The laser scanner of a serving robot looks out through a slot in the skirt and has to sit level at a fixed height; 200 stands a year are needed to carry it. From the chassis plate's underside, on the scanner's axis, the scanner's foot lies 58 up. It is 70 across, with four M3 threads, 8 deep, on a 36 square, and weighs 0.19 kg. Its head is 72 across. The plate has a 78 square opening round this axis, and four M5 threads at 49 to each side and 16 ahead and behind. Once the skirt is on, the only way in or out is from below, with the scanner already on its stand. The place is dry and indoors.

Since everything must drop out downward, the feet go under the plate and the bridge stands up through its opening. That fixes the shape: a hat bent from one strip of 3 mm steel, 66 wide over its legs and 50 deep, so it passes the 78 opening with room to spare.

The load is under 10 N even in a 5 g knock. What matters is a level seat, and two legs with two screws each give that better than a single bracket arm. The bridge is open underneath, so a key reaches the scanner's M3 screws from below, and 8 mm screws leave 5 in its threads. The feet run out to 56.5 from the axis, which leaves 7.5 beyond the M5 screws' centres. Four bends in one laser-cut strip need no weld; zinc plating finishes it.

The part in build123d (millimetres):

```python
"""Lidar stand. Its origin lies on the scanner's axis at the feet's underside, 3 below the plate's; PLATE_Z and LIDAR_Z are heights above the floor."""

import math
from build123d import *

SIDES = (1, -1)  # the robot's left (+x) and right; it faces -y
CLEAR = {3: 3.4, 4: 4.5, 5: 5.5, 6: 6.6, 8: 9}  # clearance holes, ISO 273 medium
PLATE_Z = 70
SHEET_T, SHEET_R = 3, 3  # the strip's thickness and inside bend radius
LIDAR_Z = 128
LIDAR_SCREWS = 36
LIDAR_STAND = (60, 50, 24)


def hat(width, height, foot):
    """The middle line of a bridge with two feet; width and height are those under it."""
    x, m = (width + SHEET_T) / 2, SHEET_T / 2
    return [(-x - foot, m), (-x, m), (-x, height + m), (x, height + m), (x, m), (x + foot, m)]


STAND_SCREW_X, STAND_SCREW_Y = LIDAR_STAND[0] / 2 + LIDAR_STAND[2] - 5, 16
STAND_Z = PLATE_Z - SHEET_T  # its feet lie under the plate, so the lidar comes out downward
STAND = (hat(LIDAR_STAND[0], LIDAR_Z - STAND_Z - SHEET_T, LIDAR_STAND[2] + 1), LIDAR_STAND[1], SHEET_T, SHEET_R, 3,
         [((s * STAND_SCREW_X, y, 0), "Z", CLEAR[5]) for s in SIDES for y in (-STAND_SCREW_Y, STAND_SCREW_Y)] + [((s * LIDAR_SCREWS / 2, t * LIDAR_SCREWS / 2, LIDAR_Z - STAND_Z), "Z", CLEAR[3]) for s in SIDES for t in SIDES])


def bent(line, width, thickness, radius, corner, holes):
    with BuildPart() as strip:
        with BuildSketch(Plane.XZ):
            with BuildLine():
                FilletPolyline(*line, radius=radius + thickness / 2)
            trace(line_width=thickness)
        extrude(amount=width / 2, both=True)
        if corner:
            fillet([e for e in strip.edges() if any(math.dist((e.center().X, e.center().Z), end) < 0.01 for end in (line[0], line[-1]))], corner)
        for centre, axis, diameter in holes:
            with Locations(Location(centre, (0, 90 * (axis == "X"), 0))):
                Hole(diameter / 2, thickness + 0.5)
    return strip.part


result = bent(*STAND)
```
